The job: hold two steel flywheel rings on their carrier in a toy, and keep that carrier from twisting off the motor's hub. Datum: the rings' lower face, on the spin axis; angles from the middle of a hub lug.

- The rings have a 30 mm bore and stack 5 mm high.
- The carrier has three bosses for 2 mm screws at 90°, 210° and 330°, radius 8.6 mm. They end 0.2 mm above the datum.
- The hub is up to 6.5 mm across where it passes through. Its three lugs are 28° wide, reach a radius of 5.6 mm and lie 2.3 to 4.7 mm up.
- Behind each lug the space is free from 14° to 54°, up to 5 mm high.
- The part turns inside a fixed opening of 36 mm. Within 5 mm of the axis, a gear rises to 2.3 mm below the datum.
- Start torque 3.5 mN m, 9,700 rpm; a brake presses the rings down with up to 8.5 N at a radius of 21 mm. 50,000 a year.

One flat moulding can do both jobs. The disc is 34 mm across, so it laps 2 mm under the rings and keeps 1 mm clear of the fixed opening. It is 1.2 mm thick. Since the bosses stop 0.2 mm short, three screws through 2.2 mm holes pull it hard on the steel.

Three fingers rise 4.5 mm into the free spaces. Each starts half a degree behind its lug, about 0.05 mm, and overlaps it from 4.8 to 5.6 mm radius. The carrier can't turn back until the screws are out. At 5.2 mm radius the start torque is only 0.7 N, shared by three fingers.

The middle hole is 9.4 mm, which passes the hub with 1.4 mm all round. Polycarbonate stands the clamping and the knocks. Everything draws straight out of a two-part mould.

The model, in FreeCAD:

```python
"""Flywheel guard. It clamps the washers; its three fingers stand behind the hub's lugs, so that the carrier can't twist back. Its hole passes the hub; the crown gear turns 1.1 mm below the disc."""

from math import cos, radians, sin, tan
import FreeCAD as App
import Part
from FreeCAD import Vector

DRAFT = 0.6
CROWN_BACK = 4.5


def polar(r, angle, about=(0, 0)):
    return about[0] + r * cos(radians(angle)), about[1] + r * sin(radians(angle))


SCREW_CLEAR = 2.2
WASHER_BORE = 30
WASHER_T = 2.5
DISC_D, DISC_T, DISC_SCREW_R = WASHER_BORE + 4, 1.2, 8.6
DISC_SCREWS = [polar(DISC_SCREW_R, 90 + 120 * k) for k in range(3)]
LUG_R = 5.6
LUG_HALF = 14
LUG_TOP = -0.3


def disc(d, start, end, x=0, y=0):
    return Part.makeCylinder(d / 2, abs(end - start), Vector(x, y, min(start, end)))


def sector(r0, r1, a0, a1, height):
    """A sector of a ring, up from z = 0. It narrows toward the top by the mould's draft."""
    inset = height * tan(radians(DRAFT))
    ring = Part.makeCone(r1, r1 - inset, height).cut(Part.makeCone(r0, r0 + inset, height))
    size = 2 * max(r1, height)
    # Each box has one side along the sector's end, leaning inward
    first = Part.makeBox(size, size, size, Vector(0, 0, -1))
    first.rotate(Vector(0, 0, 0), Vector(1, 0, 0), -DRAFT)
    first.rotate(Vector(0, 0, 0), Vector(0, 0, 1), a0)
    last = Part.makeBox(size, size, size, Vector(0, -size, -1))
    last.rotate(Vector(0, 0, 0), Vector(1, 0, 0), DRAFT)
    last.rotate(Vector(0, 0, 0), Vector(0, 0, 1), a1)
    return ring.common(first).common(last)


def rim(part, level):
    """The edges that lie flat at that level."""
    return [e for e in part.Edges if abs(e.BoundBox.ZMin - level) < 1e-3 and abs(e.BoundBox.ZMax - level) < 1e-3]


hole = CROWN_BACK + 0.2
p = disc(DISC_D, 0, -DISC_T)
p = p.makeChamfer(0.3, rim(p, -DISC_T))
fingers = [
    sector(hole + 0.1, LUG_R + 0.5, 120 * k + LUG_HALF + 0.5, 120 * k + LUG_HALF + 30, 2 * WASHER_T + LUG_TOP - 0.2)
    for k in range(3)
]
p = p.multiFuse(fingers).removeSplitter()
p = p.cut(disc(2 * hole, 0, -DISC_T))
for x, y in DISC_SCREWS:
    p = p.cut(disc(SCREW_CLEAR, 0, -DISC_T, x, y))

result = p
Part.show(result)
```
